The left wall of a robot's motor cover is a hooked strip of 2 mm steel sheet with a free inner edge. It needs stiffening where it bends round the elbow.

Positions are (x, z) from the elbow axis, x forward and z up, in mm.

- The wall's outer edge runs, within 2 mm, through (148, 328), (−55, 328), (−100, 290), (−245, 40) and (−190, −127).
- Its inner edge runs up x = −170 to z = 0, then follows a circle of 164 mm radius, then x = −20 up to z = 240, then z = 240 forward.
- The stiffener goes on the outer face. A casting's web stands 3 mm off that face. The web covers a disc of 172 mm radius, and the area ahead of a line through (−90, 120), (−30, 222) and (125, 327).
- The cover slides on from behind, and is painted as a whole. Make 300 a year.

A second sheet, welded flat to the first, doubles the thickness where the strip turns, and needs no depth for a rib. I take the wall's own 2 mm DC01, so that both heat alike under the TIG torch. Laser cutting gives the outline, with 3 mm corner radii.

The plate runs from z = −20 at the rear up to z = 290 at the top. Along the rear its edge lies 2 mm inside the wall's, which leaves a small step for the seam.

Its inner edge is a chain of straight cuts that keeps outside the web's outline, by 0.4 mm at the tightest place on the disc. If the cover sits a little off and the two do overlap, 1 mm still remains between plate and web. Powder coating follows after welding.

The part in build123d (millimetres):

```python
"""Elbow lap plate. The brief's z is y here; z is the thickness, and the face at z = 2 lies on the wall."""

from build123d import *

COVER_SHEET = 2
CASE_Z = (82, 328)


def outline(points, radius=0):
    with BuildSketch() as sketch:
        area = sum(a[0] * b[1] - b[0] * a[1] for a, b in zip(points, [*points[1:], points[0]]))
        Polygon(*(points if area > 0 else points[::-1]), align=None)
        if radius:
            fillet(sketch.vertices(), radius)
    return sketch.sketch


ELBOW_COVER = [(148, -127), (-190, -127), (-245, 40), (-100, 290), (-55, CASE_Z[1]), (148, CASE_Z[1])]
ELBOW_LAP = [(45, 290), *ELBOW_COVER[3:1:-1], (-225, -20), (-178, -20), (-160, 90), (-70, 170), (-24, 245)]  # lies on the cover's left wall, round its bend

with BuildPart() as plate:
    extrude(outline(ELBOW_LAP, 3), amount=COVER_SHEET)

result = plate.part
```
